Design the cover for the right-hand flank of a round pedestal, 50 a year, for indoor use. Take the pedestal's axis and the top of its floor plate as datum. The plate has a radius of 195, is 5 mm thick and stands 4 mm above the table; its edge must be hidden. Inward, the cover meets an upright band of radius 155, whose ledge overhangs from 18 mm up. The front panel's side lies 95 mm right of the centre plane, the rear panel's 130 mm. Screws can come up through 3.4 mm holes in the plate at radius 163, at 48°, 85° and 118° from the front. Nothing but a resting hand loads it.

A low sloping shell does this job: it hides the plate's edge and leads the eye up to the band. PA12 powder printing makes the curved shell with its bosses in one piece; it is then painted.

The skirt has an outer radius of 202 and ends 3 mm above the table, so it covers the plate's whole edge with 1 mm of play. The top slopes from 3.5 mm near the rim to 13 mm at radius 155.4. The shell is about 3 mm thick, 6 mm at the skirt, and rests on the plate both at its rim and on an inner wall, so a hand doesn't press it in.

Seams of 0.4 mm to band and panels take up print and paint. Three bosses hold M3 inserts over the plate's holes, which keeps the visible face free of screws. Raised pads, a 0.8 mm deep groove and a dimple are surface detail.

The part in FreeCAD (millimetres):

```python
"""Right wing. The origin lies on the pedestal's axis at the table, 9 below the top of the floor plate; the front is toward -y, the pedestal's right toward -x."""

import math
import FreeCAD as App
import Part
from FreeCAD import Vector

WALL = 3
FOOT_H = 4
FLOOR_R, FLOOR_T = 195, 5
FLOOR = FOOT_H + FLOOR_T  # top of the floor plate
BASE_R, SKIRT_Z = 202, 3
TIER_R = 155
FRONT_HALF, REAR_HALF, SEAM = 95, 130, 0.4
WING_TOP = [(BASE_R, 10), (BASE_R - 2, 12.5), (TIER_R + SEAM, 22)]
WING_PADS = [
    [(166, 45), (190, 45), (194, 49), (194, 78), (188, 78), (186, 72), (166, 72)],
    [(170, 103), (178, 93), (186, 94), (188, 88), (197, 90), (197, 132), (170, 122)],
]
WING_LINE, GROOVE_DEEP = [(198, 30.5), (198, 30.8), (161, 39.4), (161, 39)], 0.8  # a seam beside the front panel; the depth of such lines
WING_DIMPLE = (190, 75)
DIMPLE_D = 3


def polar(r, angle, z=0):
    return Vector(r * math.sin(math.radians(angle)), -r * math.cos(math.radians(angle)), z)


WING_SCREWS = [(163, a) for a in (48, 85, 118)]


def rod(place, d, start, end):
    """An upright cylinder at a place given as (radius, degrees)."""
    return Part.makeCylinder(d / 2, end - start, polar(*place, start))


def turned(points):
    """A profile of (radius, z) revolved about z."""
    outline = Part.makePolygon([Vector(0, r, z) for r, z in points + points[:1]])
    return Part.Face(outline).revolve(Vector(0, 0, 0), Vector(0, 0, 1), 360)


def layer(top, rise, depth):
    """A ring that follows the profile top, from rise above it to depth below."""
    return turned([(r, z + rise) for r, z in top] + [(r, z - depth) for r, z in top[::-1]])


def plan(points):
    """An upright prism on an outline of (radius, degrees); points on one radius are joined by an arc."""
    edges = []
    for p, q in zip(points, points[1:] + points[:1]):
        if p[0] == q[0]:
            middle = polar(p[0], (p[1] + q[1]) / 2)
            edges.append(Part.Arc(polar(*p), middle, polar(*q)).toShape())
        else:
            edges.append(Part.LineSegment(polar(*p), polar(*q)).toShape())
    return Part.Face(Part.Wire(edges)).extrude(Vector(0, 0, 100))


def insert_bosses(shape, places, z, top, deep=7):
    """Bosses that stand on the level z, each with the hole for an M3 insert."""
    shape = shape.fuse([rod(p, 10, z, top) for p in places]).removeSplitter()
    return shape.cut([rod(p, 4, z, z + deep) for p in places])


def make_left_wing():
    inner = TIER_R + SEAM
    wing = turned([
        (BASE_R, SKIRT_Z), *WING_TOP, (inner, FLOOR), (inner + WALL, FLOOR), (inner + WALL, 18),
        (188, 12), (188, FLOOR), (FLOOR_R + 1, FLOOR), (FLOOR_R + 1, SKIRT_Z),
    ])
    wing = wing.fuse([layer(WING_TOP[1:], 2, 1).common(plan(pad)) for pad in WING_PADS]).removeSplitter()

    front, rear = FRONT_HALF + SEAM, REAR_HALF + SEAM
    outline = [(front, -220), (220, -220), (220, 220), (rear, 220), (rear, 0), (front, 0), (front, -220)]
    side = Part.Face(Part.makePolygon([Vector(x, y, 0) for x, y in outline])).extrude(Vector(0, 0, 50))
    wing = wing.common(side)

    wing = wing.cut(layer(WING_TOP[1:], 1, GROOVE_DEEP).common(plan(WING_LINE)))

    (r0, z0), (r1, z1) = WING_TOP[1:]
    slope_z = z0 + (z1 - z0) * (WING_DIMPLE[0] - r0) / (r1 - r0)  # height of the sloping top at the dimple
    wing = wing.cut(rod(WING_DIMPLE, DIMPLE_D, slope_z + 0.5, 30))

    return insert_bosses(wing, WING_SCREWS, FLOOR, 18.5).removeSplitter()


result = make_left_wing().mirror(Vector(0, 0, 0), Vector(1, 0, 0))
Part.show(result)
```
